This part closes a ring motor, joins it to an ankle strut and stops its rotor; heights are from its open rim. A Ø31.97 spigot enters to 7.4 mm, with a Ø28 rim up to 9.0 that has a keyway 4.3 wide, and carries three radial M3 threads at height 4 with air vents midway between; a steel screw with a Ø12.97 head bears upward at 11.5, its Ø15.6 flange lying from 9.2 to 10.2 with a flat 6.9 from the axis, and an eye with a Ø12.2 foot, whose M8 shank flares to Ø9.6 under it and passes through the cap into that screw, clamps down at 13.5 with 10 kN. The rotor's tab, 4 wide and 12.6 in radius, arrives clockwise, as seen from the open rim, in line with that flat and one M3 thread, 4 short of the keyway's middle, with its top at 8.5, 1.5 higher than a turn before, striking with about 20 N; make 1,500 a year, for sweat and splashes.

The clamped web sets the material. Between screw and eye it is 2 mm thick, and the eye's foot presses on it with 10,000 / 41 = 244 MPa, or 305 when tightening scatter adds a quarter, so I choose 7075-T6, turned, milled and black anodised.

A lug 4 mm wide stands in to a radius of 11.4, beside the tab's final position. Its underside is at 7.7 mm: it catches 0.8 of the tab. On the turn before it clears the tab by 0.7 as that comes under it, and by 0.53 as it leaves, for the tab climbs 0.17 in the 42° between. The same lug drops into the rim's keyway, so the motor fits one way only. A recess with a flat 6.95 from the axis keys the cap to the screw, which fixes where the stop acts.

The skirt is Ø34.5 over a Ø32 bore. Three small flats seat the M3 heads, and three countersunk holes between them let air through. The top slopes at 10° into a 5 mm shoulder radius.

The model, in FreeCAD:

```python
"""Cap."""

import math
import FreeCAD as App
import Part
from FreeCAD import Vector

EYE_DISTANCE = 96
SHORTEST, LONGEST = 84, 106.5  # 22.5 of stroke is 33 degrees at the ankle on a lever of 40
FIT = 0.05  # play at the upper screw's flat
EDGE = 0.3  # lead-in chamfers, and the radius in a shoulder
ROOM = 0.1  # round the shank's flare
HEAD_TOP = 11
SHOULDER = 11.5
WAIST_D = 6
FLARE_R, FLARE_ANGLE, BLEND_R = 3, 60, 0.6
FLARE_D = WAIST_D + 2 * (FLARE_R - (FLARE_R - BLEND_R) * math.cos(math.radians(FLARE_ANGLE)))
SHANK_WAY_D, WAY_MOUTH_D = 8.5, FLARE_D + 2 * ROOM  # the shank's way through the web; the countersink clears the flare
PITCH = 1.5
SCREW_HEAD_D = 13
NUT_DROP = 9  # from the upper screw's seat to the top of the nut
TAB_W = 4
TAB_ANGLE = 90
LUG_W, LUG_BITE, LUG_PLAY = 4, 0.8, 0.01
CAP_LUG_R = 11.4  # where the stop lug ends, from the axis
KEY_D, KEY_T, KEY_FLAT, KEY_ROOM = 15.6, 1, 6.9, 0.5  # the upper screw's flange and its flat, which faces the tab; the room round it in the cap
CUTTER_R = 1.3  # inside corners beside the lug and in the recess for the screw's flange
CAP_D, CAP_H = 34.5, 13.5
CAP_TOP_D, CAP_SLOPE, CAP_CORNER = 12.6, 10, 5
CAP_BORE, CAP_ROOF, CAP_WEB = 32, 4.2, 2
CAP_POCKET_D = 31
CAP_FLAT = 17  # screw seats, from the axis
CAP_SCREWS, CAP_SCREW_ANGLE, CAP_SCREW_Z = 3, 90, 4
CAP_HOLE_D = 3.4
VENT_MOUTH_D = 3.9  # countersink of the three air holes
LOWER_EYE_Z = HEAD_TOP
UPPER_EYE_Z = LOWER_EYE_Z + EYE_DISTANCE
CAP_Z = UPPER_EYE_Z - SHOULDER - CAP_H
UPPER_SCREW_Z = CAP_Z + CAP_H - CAP_WEB
NUT_TOP_Z = UPPER_SCREW_Z - NUT_DROP
STROKE = (SHORTEST - EYE_DISTANCE, LONGEST - EYE_DISTANCE)
DEGREES_A_MM = 360 / (2 * PITCH)
TURNS = tuple(s * DEGREES_A_MM for s in STROKE)
CAP_LUG_Z = NUT_TOP_Z - STROKE[0] / 2 - LUG_BITE - CAP_Z
CAP_LUG_ANGLE = (TAB_ANGLE - TURNS[0]) % 360
LUG_OFFSET = (TAB_W + LUG_W) / 2 + LUG_PLAY
VENT_ANGLE = CAP_SCREW_ANGLE + 180 / CAP_SCREWS

X, Y, Z = Vector(1, 0, 0), Vector(0, 1, 0), Vector(0, 0, 1)


def face_of(curves):
    return Part.Face(Part.Wire([c.toShape() for c in curves]))


def outline(points):
    """A face through corners (u, v), or (u, v, radius) where they are rounded."""
    corners = [Vector(p[0], 0, p[1]) for p in points]
    stops = []
    for i, p in enumerate(points):
        corner = corners[i]
        if len(p) > 2:
            back = (corners[i - 1] - corner).normalize()
            ahead = (corners[(i + 1) % len(corners)] - corner).normalize()
            half = back.getAngle(ahead) / 2
            reach = p[2] / math.tan(half)
            middle = corner + (back + ahead).normalize() * (p[2] / math.sin(half) - p[2])
            stops.append([corner + back * reach, middle, corner + ahead * reach])
        else:
            stops.append([corner])
    curves = []
    for i, stop in enumerate(stops):
        curves.append(Part.LineSegment(stops[i - 1][-1], stop[0]))
        if len(stop) > 1:
            curves.append(Part.Arc(*stop))
    return face_of(curves)


WAY_CHAMFER = (WAY_MOUTH_D - SHANK_WAY_D) / 2


def wall_corner(r, normal, offset, along):
    """Start, middle and end of the rounding from a straight side to a round wall of radius r."""
    inset = offset - CUTTER_R
    centre = normal * inset + along * math.sqrt((r - CUTTER_R) ** 2 - inset ** 2)
    outward = Vector(centre).normalize()
    return [centre + normal * CUTTER_R,
            centre + (normal + outward).normalize() * CUTTER_R,
            outward * r]


def lug_pocket(d, lug_r):
    """A round pocket, less the stop lug that stands in from its wall to lug_r, beside +X."""
    y1, y2 = LUG_OFFSET - LUG_W / 2, LUG_OFFSET + LUG_W / 2
    tip1 = Vector(math.sqrt(lug_r ** 2 - y1 ** 2), y1, 0)
    tip2 = Vector(math.sqrt(lug_r ** 2 - y2 ** 2), y2, 0)
    corner1 = wall_corner(d / 2, Y, y1, X)
    corner2 = wall_corner(d / 2, Y * -1, -y2, X)
    return face_of([
        Part.Arc(tip1, (tip1 + tip2).normalize() * lug_r, tip2),
        Part.LineSegment(tip2, corner2[0]),
        Part.Arc(*corner2),
        Part.Arc(corner2[2], Vector(-d / 2, 0, 0), corner1[2]),
        Part.Arc(*corner1[::-1]),
        Part.LineSegment(corner1[0], tip1),
    ])


def key_recess():
    """Takes the upper screw's flange, and bears on its flat."""
    r = KEY_D / 2 + KEY_ROOM
    corner1 = wall_corner(r, X, KEY_FLAT + FIT, Y * -1)
    corner2 = wall_corner(r, X, KEY_FLAT + FIT, Y)
    return face_of([
        Part.LineSegment(corner1[0], corner2[0]),
        Part.Arc(*corner2),
        Part.Arc(corner2[2], Vector(-r, 0, 0), corner1[2]),
        Part.Arc(*corner1[::-1]),
    ])


def polar(shape, count, start):
    """Copies of a shape, spread evenly round the axis."""
    return [shape.rotated(Vector(0, 0, 0), Z, start + i * 360 / count) for i in range(count)]


ROOF_Z = CAP_H - CAP_ROOF
KEY_Z = ROOF_Z + KEY_T
CAP_PROFILE = [(CAP_D / 2 - EDGE, 0), (CAP_D / 2, EDGE), (CAP_D / 2, CAP_H - (CAP_D - CAP_TOP_D) / 2 * math.tan(math.radians(CAP_SLOPE)), CAP_CORNER), (CAP_TOP_D / 2, CAP_H)]
CAP_INSIDE = [(CAP_BORE / 2 + EDGE, 0), (CAP_BORE / 2, EDGE), (CAP_BORE / 2, CAP_LUG_Z, EDGE), (SCREW_HEAD_D / 2 + EDGE, CAP_LUG_Z), (SCREW_HEAD_D / 2 + EDGE, KEY_Z),
              (SCREW_HEAD_D / 2, KEY_Z + EDGE), (SCREW_HEAD_D / 2, CAP_H - CAP_WEB, EDGE),
              (SHANK_WAY_D / 2, CAP_H - CAP_WEB), (SHANK_WAY_D / 2, CAP_H - WAY_CHAMFER), (WAY_MOUTH_D / 2, CAP_H)]

cap = outline(CAP_PROFILE + CAP_INSIDE[::-1]).revolve(Vector(0, 0, 0), Z, 360)

pocket = lug_pocket(CAP_POCKET_D, CAP_LUG_R).extrude(Z * (ROOF_Z - CAP_LUG_Z))
pocket.Placement = App.Placement(Vector(0, 0, CAP_LUG_Z), App.Rotation(Z, CAP_LUG_ANGLE))
cap = cap.cut(pocket)

recess = key_recess().extrude(Z * KEY_T)
recess.Placement = App.Placement(Vector(0, 0, ROOF_Z), App.Rotation(Z, TAB_ANGLE))
cap = cap.cut(recess).removeSplitter()

# lead-in round the mouth of the recess
mouth = [e for e in cap.Edges
         if all(abs(v.Z - ROOF_Z) < 0.01 and math.hypot(v.X, v.Y) < KEY_D / 2 + KEY_ROOM + 0.01 for v in e.Vertexes)]
cap = cap.makeChamfer(EDGE, mouth)

flat = Part.makeBox(CAP_D, CAP_D, CAP_H, Vector(CAP_FLAT, -CAP_D / 2, 0))
for tool in polar(flat, CAP_SCREWS, CAP_SCREW_ANGLE):
    cap = cap.cut(tool)

hole_length = CAP_D - CAP_BORE + 1
hole = Part.makeCylinder(CAP_HOLE_D / 2, hole_length, Vector(CAP_BORE / 2 - hole_length / 2, 0, CAP_SCREW_Z), X)
for tool in polar(hole, 2 * CAP_SCREWS, CAP_SCREW_ANGLE):
    cap = cap.cut(tool)

vent = Part.makeCone(VENT_MOUTH_D / 2 - 1, VENT_MOUTH_D / 2 + 1, 2, Vector(CAP_D / 2 - 1, 0, CAP_SCREW_Z), X)
for tool in polar(vent, CAP_SCREWS, VENT_ANGLE):
    cap = cap.cut(tool)

result = cap.removeSplitter()
Part.show(result)
```
